In a servo's gear train this gear links two others that share one axis, 6 mm from its own fixed 1.2 mm pin. Heights from the case seam: it rests at 4.8 mm on a bridge whose body is 5 mm across up to 4.5 mm and 6.2 mm across up to 2 mm; a 12-tooth pinion (module 0.2, shifted +0.45) drives it between 1.95 and 3.45 mm with 7 N, over a wheel that ends at 1.95 mm; and it drives a 48-tooth wheel (module 0.2, shifted -0.45) between 6.65 and 8.05 mm with 25 N. Between these, a 4.5 mm pinion fills the shared axis, a thrust washer lies on the gear at 8.45 mm, and 20,000 are needed a year, for greased running in damp air.

The driven wheel has to sit lower than the bridge that carries the gear, so the gear is shaped like a hat. Its 48-tooth rim hangs around the bridge, and the 12-tooth pinion stands on the crown. The hollow is 5.5 mm wide and clears the bridge by 0.25 mm. The crown is 7 mm across and clears the neighbouring pinion by as much.

The bore begins only above the bridge. I make it 3.65 mm long to limit tilting, since the rim hangs below it.

On the 1.4 mm of tooth width in mesh, 25 N gives about 255 MPa, so the gear is hardened 42CrMo4. A hob couldn't run out between the pinion's working teeth and the crown, where 0.55 mm is free, so the gear is metal injection moulded, with the hollow formed in the mould. The bore is broached to 1.21 mm before hardening.

The part in build123d (millimetres):

```python
"""Second gear. Its origin lies on its axis in the rim's lower face, 2.2 mm above the case seam."""

from collections import namedtuple
from math import acos, cos, pi, radians, sin, tan
from build123d import *

DRAFT = 0.5
HOOD_TOP = 4.8
Gear = namedtuple("Gear", "teeth module shift addendum dedendum backlash angle", defaults=(20,))
PINION_1, WHEEL_2 = Gear(12, 0.2, 0.45, 1, 1.5, 0.01), Gear(48, 0.2, -0.45, 1.15, 1.4, 0.03)
PINION_2 = PINION_1
ROOT_ROUND = 0.2  # depth of the round in each tooth gap, in modules
GEAR_BORE = 1.21
BORE_LEAD = 0.1
WHEEL_2_Z, WHEEL_2_T = 2.2, 1
HAT_D, HAT_HOLLOW_D, HAT_WEB, HAT_EDGE = 7, 5.5, 1.3, 0.3  # wheel 2 is dished to sit over the bridge
HAT_DEPTH = HOOD_TOP - WHEEL_2_Z
WHEEL_3_Z = 6.65
WHEEL_3_T = 1.4
TRAIN_TOP = WHEEL_3_Z + WHEEL_3_T
PINION_2_PROUD = 0.4  # pinion 2 stands above wheel 3, so that its shim clears that wheel's teeth
PINION_2_TOP = TRAIN_TOP + PINION_2_PROUD
LEAN = tan(radians(DRAFT))


def level(z):
    return Plane.XY.offset(z)


def tip_d(gear):
    return gear.module * (gear.teeth + 2 * gear.addendum + 2 * gear.shift)


def root_d(gear):
    return gear.module * (gear.teeth - 2 * gear.dedendum + 2 * gear.shift)


def discs(z, d, *places):
    with BuildSketch(level(z)) as plan:
        with Locations(*places):
            Circle(d / 2)
    return plan.sketch


def section(*corners):
    """Half section of a round piece, from (diameter, height) corners."""
    with BuildSketch(Plane.XZ) as half:
        Polygon(*[(d / 2, z) for d, z in corners], align=None)
    return half.sketch


def gap_on_x(gear):
    """The turn that sets a tooth gap on the line of centres."""
    return 180 / gear.teeth


def toothed(gear, z, inner_d=0, turn=0):
    """Involute outline with a tooth on +x; the flanks are arcs through three points of the involute. Roots are round, or flat at inner_d."""
    base = gear.module * gear.teeth / 2 * cos(radians(gear.angle))
    tip, root = tip_d(gear) / 2, inner_d / 2 or root_d(gear) / 2 + ROOT_ROUND * gear.module
    thick = gear.module * (pi / 2 + 2 * gear.shift * tan(radians(gear.angle))) - gear.backlash
    involute = lambda a: tan(a) - a
    half = lambda r: thick / (gear.module * gear.teeth) + involute(radians(gear.angle)) - involute(acos(min(base / r, 1)))
    start, pitch = max(root, base + 0.01), 2 * pi / gear.teeth
    at = lambda r, side, by=0: (r * cos(by + side * half(max(r, start))), r * sin(by + side * half(max(r, start))))
    with BuildLine(mode=Mode.PRIVATE) as tooth:
        for side in (-1, 1):
            ThreePointArc(at(start, side), at(0.55 * start + 0.45 * tip, side), at(tip, side))
            if start > root:
                Line(at(root, side), at(start, side))
        ThreePointArc(at(tip, -1), at(tip, 0), at(tip, 1))
        if inner_d:
            Line(at(root, 1), at(root, -1, pitch))
        else:
            ThreePointArc(at(root, 1), at(root_d(gear) / 2, 0, pitch / 2), at(root, -1, pitch))
    with BuildSketch(level(z)) as plan:
        make_face([edge.rotate(Axis.Z, turn + 360 * k / gear.teeth) for k in range(gear.teeth) for edge in tooth.edges()])
    return plan.sketch


def gear_bore(foot, top, bore):
    """Half section of a running bore, with a lead-in at each end."""
    mouth = bore + 2 * BORE_LEAD
    return section((0, foot), (mouth, foot), (bore, foot + BORE_LEAD), (bore, top - BORE_LEAD), (mouth, top), (0, top))


bore = GEAR_BORE

dome, height = HAT_DEPTH + HAT_WEB, PINION_2_TOP - WHEEL_2_Z
with BuildPart() as gear:
    extrude(toothed(WHEEL_2, 0), WHEEL_2_T)
    crown = HAT_D - 2 * LEAN * (dome - WHEEL_2_T)
    revolve(section((0, WHEEL_2_T), (HAT_D, WHEEL_2_T), (crown, dome - HAT_EDGE), (crown - 2 * HAT_EDGE, dome), (0, dome)), Axis.Z)
    extrude(discs(0, HAT_HOLLOW_D, (0, 0)), HAT_DEPTH, taper=DRAFT, mode=Mode.SUBTRACT)
    extrude(toothed(PINION_2, dome, turn=gap_on_x(PINION_2)), height - dome)
    revolve(gear_bore(HAT_DEPTH, height, bore), Axis.Z, mode=Mode.SUBTRACT)

result = gear.part
```
